One insulating base is to carry the three poles of an 800 A, 600 V open breaker, and its mechanism. Heights are from the lower bars' centreline, widths from the centre pole.

It covers an opening in a 3 mm steel plate, 350 wide, from -64 to 310. The plate has six M6 threads: at -36 and 84 across, height -82; and at ±186, heights 24 and 249.

Poles stand at 0 and ±127. Each has 76 x 12 copper bars passing through at heights 0 and 164, a fixed contact on two M8 bolts (±15, height 240) and a hinge post on one (height 50). Behind the base, a 2 mm stainless plate round each lower bar is held by four 4.2 mm tapping screws (±38 from the pole, heights -29 and 47). Arc chutes 80 wide stand on it from 209 up.

At ±63.5, four M8 mechanism posts (heights 39 and 229) pull 0.8 kN each, and 3 mm barriers slot in from 244 up.

Closed contacts push back with 4 x 110 + 138 = 578 N a pole. Allow 8 mm clearance and 10 mm creepage to earth. Yearly need: 1,000.

Bars, contacts, chutes, barriers and posts all need locating in one insulator, so I mould it in one piece. BMC insulates, stands heat near the arcs and is stiff. At 1,000 a year, a compression mould costs less than machining and joining so many walls.

The web is 8 mm thick. Ribs behind it stiffen it against 3 x 578 N = 1.7 kN from the contacts. Collars round the bars stand 23 mm behind the web. Behind the web, the surface path from the outer bars to the steel plate is at least the 20 mm down the collar's side, against the 10 asked.

The web is too thin for the posts' 15 mm threaded inserts, so they sit in 24 mm bosses. Walls 139 mm high part the moving arms. They are 8 mm thick at the root, because 0.6° of draft on each side leaves about 5 mm at the tip.

The M6 screws pass 7 mm holes. That gives 0.5 mm each way, or 0.27% of the 186 mm to the outer screws, for shrinkage.

The model, in build123d:

```python
"""Pole base.

x = 0 is the centre pole; z = 0 lies 126 below the lower bars' centreline.
y = 0 is the steel plate's rear face, and the mechanism lies toward +y. Studs are the copper bars."""

import math
from build123d import *

PITCH = 127
POLES, GAPS, SIDES = (-PITCH, 0, PITCH), (-PITCH / 2, PITCH / 2), (1, -1)
WINDOW_X = 175
WINDOW_Z = (62, 436)
DRAFT, PLAY = 0.6, 0.2
WEB_Y, BASE_X, BASE_Z, BASE_REAR = (3, 11), 180, (30, 445), -20
BASE_HOLE = 7  # ISO 273 coarse for M6: room for the moulding's shrinkage
ROOT_R, GUIDE_TOP, GROOVE_Y, GROOVE_Z, COLLAR_X = 2, 442.5, 30, 370, (52, 172.5)  # a collar ends so far from its pole, and at most so far from the middle
BASE_SCREWS = [(-36, 44), (84, 44), *((s * 186, z) for s in SIDES for z in (150, 375))]
GUIDE_Y, WALL_Y, BOSS_Y, INSERT_D, INSERT_LONG = 72, 150, 24, 12, 15
UPPER_POST = (255, 355)
LOWER_POST = (195, 165)
BAR_W = 76
BAR_T = 12
UPPER_Z = 290
LOWER_Z = 126
STUD_PLATE_SCREWS = [(s * 38, z) for s in SIDES for z in (97, 173)]
BLOCK_BOLTS = [(s * 15, 366) for s in SIDES]
HINGE_BOLT_Z = 176
CHUTE_X = 40
CHUTE_Z = (335, 497)
CHUTE_HEEL = 46
O = (0, 0)
CUT = Mode.SUBTRACT


def outline(*corners):
    """A face through corners (u, v) or (u, v, radius)."""
    points, runs, edges = [Vector(c[0], c[1]) for c in corners], [], []
    for k, (corner, at) in enumerate(zip(corners, points)):
        if len(corner) > 2 and corner[2]:
            back, on = (points[k - 1] - at).normalized(), (points[(k + 1) % len(points)] - at).normalized()
            half = math.radians(back.get_angle(on)) / 2
            reach, crown = corner[2] / math.tan(half), corner[2] / math.sin(half) - corner[2]
            runs.append((at + back * reach, at + (back + on).normalized() * crown, at + on * reach))
        else:
            runs.append((at,))
    if sum(a.cross(b).Z for a, b in zip(points, points[1:] + points[:1])) < 0:
        runs = [run[::-1] for run in runs[::-1]]
    for run, following in zip(runs, runs[1:] + runs[:1]):
        if len(run) == 3:
            edges.append(Edge.make_three_point_arc(*run))
        if (following[0] - run[-1]).length > 1e-6:
            edges.append(Edge.make_line(run[-1], following[0]))
    return Face(Wire(edges))


def symmetric(*half):
    return outline(*half, *((-corner[0], *corner[1:]) for corner in half[::-1]))


def rect(u0, u1, v0, v1, radius=0):
    return outline((u0, v0, radius), (u1, v0, radius), (u1, v1, radius), (u0, v1, radius))


def disc(d, centre=O):
    return Face(Wire.make_circle(d / 2, Plane(origin=centre)))


def discs(d, centres):
    return [disc(d, centre) for centre in centres]


def along_y(y0, y1, *sketches, mode=Mode.ADD, draft=0):
    """Extrudes sketches in (x, z) from y0 to y1."""
    return extrude([Plane.XZ.offset(-y0) * s for s in sketches], y0 - y1, taper=draft, mode=mode)


rear, front = WEB_Y
posts = [(x, z) for x in GAPS for _, z in (UPPER_POST, LOWER_POST)]
slot_x, slot_z = BAR_W / 2 + PLAY, BAR_T / 2 + PLAY
ends = {(x, s): s * min(s * x + COLLAR_X[0], COLLAR_X[1]) for x in POLES for s in SIDES}
with BuildPart() as part:
    half = [(BASE_X, BASE_Z[0], 12), *(p for _, z in BASE_SCREWS[2:4] for p in ((BASE_X, z - 12), (196, z - 12, 5), (196, z + 12, 5), (BASE_X, z + 12))), (BASE_X, BASE_Z[1], 3)]
    along_y(rear, front, symmetric(*half), draft=DRAFT)
    # guides, heel stops and shelves for the chutes; bosses, walls and barrier ribs between the poles
    guide = (32, 327), (CHUTE_X + 7, 327), (CHUTE_X + 7, GUIDE_TOP), (CHUTE_X + PLAY, GUIDE_TOP), (CHUTE_X + PLAY, CHUTE_Z[0] + 0.35), (32, CHUTE_Z[0] + 0.35)
    along_y(front, GUIDE_Y, *(outline(*((x + s * u, z) for u, z in guide)) for x in POLES for s in SIDES), draft=DRAFT)
    along_y(front, CHUTE_HEEL, *(rect(x + s * (CHUTE_X - 5), x + s * (CHUTE_X + 3), 330, GUIDE_TOP) for x in POLES for s in SIDES), draft=DRAFT)
    along_y(front, BOSS_Y, *discs(2 * INSERT_D, posts), draft=DRAFT)
    along_y(front, GROOVE_Y, *(rect(x - 6, x + 6, GROOVE_Z + ROOT_R + 0.5, GUIDE_TOP) for x in GAPS), draft=DRAFT)
    along_y(front, WALL_Y, *(rect(x - 4, x + 4, 182, 326, 2) for x in GAPS), draft=DRAFT)
    along_y(front, GUIDE_Y, *(rect(s * 171.5, s * 177.5, 165, 330) for s in SIDES), draft=DRAFT)
    fillet([e for face in part.faces() for root in face.inner_wires() for e in root.edges()], ROOT_R)
    # creepage ribs on the rear; the stud collars and bosses run into the uprights
    along_y(rear, BASE_REAR, *(rect(-172, 172, z, z + 10, 4) for z in (72, 334, 406)), draft=DRAFT)
    fillet(part.edges().group_by(Axis.Y)[0], 3.5)
    uprights = [rect(x + s * 50 - 3, x + s * 50 + 3, 77, 339) for x in POLES for s in SIDES if abs(x + s * 50) < 170] + [rect(s * 163, s * 169, 77, 411) for s in SIDES]
    along_y(rear, BASE_REAR + 2, *uprights, draft=DRAFT)
    collars = [rect(ends[x, -1], ends[x, 1], z - 13, z + 13, 1) for x in POLES for z in (UPPER_Z, LOWER_Z)]
    bosses = [rect(x + u - s * 7.5, end, z - 6, z + 6, 4) for (x, s), end in ends.items() for u, z in STUD_PLATE_SCREWS if s * u > 0]
    along_y(rear, BASE_REAR, *collars, *bosses, draft=DRAFT)
    fillet([e for e in part.edges().filter_by_position(Axis.Y, rear - 0.1, rear + 0.1).filter_by_position(Axis.Z, *WINDOW_Z) if abs(e.center().X) < WINDOW_X], ROOT_R)
    # barrier grooves, stud slots and holes
    along_y(front, GROOVE_Y, *(rect(x - 1.6, x + 1.6, GROOVE_Z, BASE_Z[1] + 1) for x in GAPS), draft=-DRAFT, mode=CUT)
    along_y(BASE_REAR, front, *(rect(x - slot_x, x + slot_x, z - slot_z, z + slot_z) for x in POLES for z in (UPPER_Z, LOWER_Z)), mode=CUT, draft=-DRAFT)
    along_y(BOSS_Y, BOSS_Y - INSERT_LONG - 2, *discs(INSERT_D - 1, posts), draft=DRAFT, mode=CUT)
    bolts = [(x + u, z) for x in POLES for u, z in (*BLOCK_BOLTS, (0, HINGE_BOLT_Z))]
    along_y(rear, front, *discs(9, bolts), *discs(BASE_HOLE, BASE_SCREWS), mode=CUT)
    along_y(BASE_REAR, BASE_REAR + 16, *discs(3.4, [(x + u, z) for x in POLES for u, z in STUD_PLATE_SCREWS]), mode=CUT)

result = part.part
```
